Horizontal members tie the front and rear posts of a robot's cabinet together and carry plates on their top faces. One design must serve at two heights and on both sides.

- The posts are 30 mm square, with 330 mm clear between them.
- At each end one M8 screw, whose head lies inside the post, comes out on the post's centreline and reaches 17.8 mm beyond its face.
- Plates lie on top, fixed with M5 screws on the member's centreline. Measured from its middle, they are at -55 and +112 mm on the lower pair, and at -90 and +130 mm on the upper pair.
- The upper pair carries a mist chamber of about 6 kg, so about 30 N each, plus jolts from door sills.
- No wider than the posts. Disinfectant mist may settle on it.
- 400 a year.

The load is small; what matters is that the plate screws fall in different places on the two pairs. A slotted section solves that. M5 slot nuts slide to any position, so one part does for all four places and needs no cross holes.

I take standard 30 × 30 profile in 6063-T6 with an 8 mm slot in each face. It is flush with the posts, and it fits whichever way it is turned.

It is sawn to 330 mm. The section already has a 6.8 mm core, the tapping size for M8, so each end is only tapped, 24 mm deep. The screw enters by 17.8 mm and can't bottom. The squareness of the saw cut sets the squareness of the frame, as the end face bears on the post.

CAD program (FreeCAD, mm):

```python
"""Side rail. Its origin is at the centre of one end face, not at mid-length, and z runs along it."""

import FreeCAD as App
import Part
from FreeCAD import Vector
import math

PROFILE, SLOT_W, SLOT_LIP, CORE_D, CORE_THREAD = 30, 8.2, 2.2, 6.8, 24
POST_X = 180
SIDE_RAIL_L = 2 * POST_X - PROFILE

Z = Vector(0, 0, 1)


def disc(r, x=0, y=0):
    return Part.Face(Part.Wire(Part.makeCircle(r, Vector(x, y, 0))))


def profile_section():
    """Standard 30 x 30 profile with four 8 mm slots."""
    face, lip = PROFILE / 2, PROFILE / 2 - SLOT_LIP
    radius = 2
    flat = face - radius
    mid = flat + radius * math.sqrt(0.5)
    side = Part.LineSegment(Vector(face, -flat, 0), Vector(face, flat, 0)).toShape()
    corner = Part.Arc(Vector(face, flat, 0), Vector(mid, mid, 0), Vector(flat, face, 0)).toShape()

    half = [(face, -SLOT_W / 2), (lip, -SLOT_W / 2), (lip, -8.25), (10, -8.25), (6, -4.25)]
    points = [Vector(x, y, 0) for x, y in half + [(x, -y) for x, y in half[::-1]]]
    slot = Part.Face(Part.makePolygon(points + points[:1]))

    outline, cutouts = [], [disc(CORE_D / 2)]
    for angle in (0, 90, 180, 270):
        outline += [edge.rotated(Vector(), Z, angle) for edge in (side, corner)]
        cutouts.append(slot.rotated(Vector(), Z, angle))
    for x in (-23.2 / 2, 23.2 / 2):
        for y in (-23.2 / 2, 23.2 / 2):
            cutouts.append(disc(1.7, x, y))
    return Part.Face(Part.Wire(outline)).cut(cutouts).Faces[0]


length = SIDE_RAIL_L

bar = profile_section().extrude(Vector(0, 0, length))
result = bar.cut([
    Part.makeCylinder(8 / 2, CORE_THREAD),
    Part.makeCylinder(8 / 2, CORE_THREAD, Vector(0, 0, length - CORE_THREAD)),
])
Part.show(result)
```
